Thirty times a year a robot's head, with a depth camera inside, has to be held steady 70 mm above the plate that closes the top of its torso. Below, that plate is 8 mm thick; above is the head's nylon floor, 7 mm thick; both have a 20 mm cable hole on the post's axis and four 4.5 mm holes round it on a 32 mm circle at 45°. Someone may grab the head and pull with 200 N, 170 mm above the post's foot, and the camera's lead must pass up through the middle.

A camera mount should be stiff and a lead should run protected, which points to a thick tube. The bore is 20 mm, in line with the holes above and below, so the lead meets no step.

The outside is 44 mm. This puts the 32 mm screw circle in the middle of a 12 mm wall, with 4 mm of metal on both sides of each M4 thread. There are four threads at each end, 11 mm deep.

A pull of 200 N at 170 mm gives 34 N m at the foot. Shared over two rows of screws 22.6 mm apart, that is about 750 N a screw. The tube itself sees less than 10 MPa, so the threads and the stiffness set its size, and 6061-T6 is ample.

It is turned from bar in two chuckings, which keeps the ends square to the bore. The threads are drilled in a jig, the outer edges are broken by 0.5 mm, and it is anodised black.

The part in CadQuery (millimetres):

```python
"""Neck post."""

import cadquery as cq

PITCH = {2: 0.4, 2.5: 0.45, 3: 0.5, 4: 0.7, 5: 0.8, 6: 1, 8: 1.25, 10: 1.5, 12: 1.75}  # ISO 261 coarse
NECK_POST = (44, 20, 70)
NECK_CIRCLE = 32


def tap(body, face, m, depth):
    for diameter, deep in ((m, depth), (m - PITCH[m], depth + 2 * PITCH[m])):
        body = (
            body.faces(face)
            .workplane(origin=(0, 0, 0))
            .polarArray(NECK_CIRCLE / 2, 45, 360, 4)
            .hole(diameter, deep)
        )
    return body


outside, inside, high = NECK_POST
p = (
    cq.Workplane("XY")
    .circle(outside / 2)
    .extrude(high)
    .edges("%CIRCLE")
    .chamfer(0.5)
    .faces(">Z")
    .workplane(origin=(0, 0, 0))
    .hole(inside)
)
p = tap(p, ">Z", 4, 11)
p = tap(p, "<Z", 4, 11)

result = p
```
